Please design a small stirrer for the front end of a vacuum pump's shaft. It swirls the sump oil, and the swirl lifts a lever that opens the oil supply. When the shaft stops, the lever drops.

The shaft turns at 1,400 r/min. It ends in a 12 mm shoulder, which is the datum. In front of that is a 7.9 mm spigot, 1.3 mm long, with flats 6.4 mm apart and an M4 thread in its end. A 9 mm washer goes under the screw.

The lever's paddle lies beside the shaft, from 28.5 to 42 mm off the axis. Oil should pass it at 0.8 m/s or more, which is an estimate to be tested.

Room is tight. The sight glass begins 8 mm in front of the shoulder, and a drain boss comes within 27.5 mm of the axis. Behind, a screw head 22 mm off the axis stops 1.4 mm short of the shoulder. Everything runs submerged in mineral oil. We build 3,000 pumps a year.

The swirl has to reach a paddle that starts 28.5 mm from the axis, so I put the blades as far out as the drain boss allows. Their corners sweep a 53 mm circle, which leaves 2 mm to the paddle. They move at 2π × 0.0265 × 23.3 = 3.9 m/s. How much of that the oil takes up must be tried on a pump.

One piece of 1.5 mm steel sheet is laser cut with four arms, and a blade is bent up beside each. That needs no press tool or welding, and the oil protects the bare steel. The blades are 16 mm long and point forward, because the screw head behind leaves only 1.4 mm. Their tips stand 7 mm from the shoulder, 1 mm short of the sight glass.

The centre hole is 8.1 mm with flats 6.6 mm apart, so the flats carry the drive. The sheet is 0.2 mm thicker than the spigot is long, so the washer clamps the sheet and not the shaft end.

The model, in FreeCAD:

```python
"""Impeller."""

import FreeCAD as App
import Part
from FreeCAD import Vector

THICK = 1.5
TANG_D = 8
TANG_FLATS = 6.5
IMPELLER_L, IMPELLER_W, BLADES, BLADE_L, BLADE_H, BLADE_OUT = 50, 10, 4, 16, 7, 8
Z = Vector(0, 0, 1)


def folded(thickness, start, corner, end):
    """The section of a bent sheet, from the corners of its middle line."""
    half, radius = thickness / 2, 1.5 * thickness
    u = (corner - start).normalize()
    v = (end - corner).normalize()
    a = corner - u * radius
    b = corner + v * radius
    centre = a + v * radius
    middle = (u - v).normalize()
    inner = Part.Arc(a + v * half, centre + middle * (radius - half), b - u * half)
    outer = Part.Arc(b + u * half, centre + middle * (radius + half), a - v * half)
    edges = [
        Part.LineSegment(start + v * half, a + v * half).toShape(),
        inner.toShape(),
        Part.LineSegment(b - u * half, end - u * half).toShape(),
        Part.LineSegment(end - u * half, end + u * half).toShape(),
        Part.LineSegment(end + u * half, b + u * half).toShape(),
        outer.toShape(),
        Part.LineSegment(a - v * half, start - v * half).toShape(),
        Part.LineSegment(start - v * half, start + v * half).toShape(),
    ]
    return Part.Face(Part.Wire(edges))


def polar(shape):
    return [shape.rotated(Vector(0, 0, 0), Z, i * 360 / BLADES) for i in range(BLADES)]


def impeller_hub():
    arms = polar(Part.makeBox(IMPELLER_L / 2, IMPELLER_W, THICK, Vector(0, -IMPELLER_W / 2, 0)))
    hub = arms[0].multiFuse(arms[1:]).removeSplitter()
    flats = TANG_FLATS + 0.1
    tang = Part.makeCylinder(TANG_D / 2 + 0.05, THICK).common(
        Part.makeBox(flats, 2 * TANG_D, THICK, Vector(-flats / 2, -TANG_D, 0))
    )
    return hub.cut(tang)


x = IMPELLER_L / 2
section = folded(THICK, Vector(x, 0, THICK / 2), Vector(x, BLADE_OUT, THICK / 2), Vector(x, BLADE_OUT, BLADE_H))
blade = section.extrude(Vector(-BLADE_L, 0, 0))
impeller = impeller_hub().multiFuse(polar(blade)).removeSplitter()

result = impeller
Part.show(result)
```
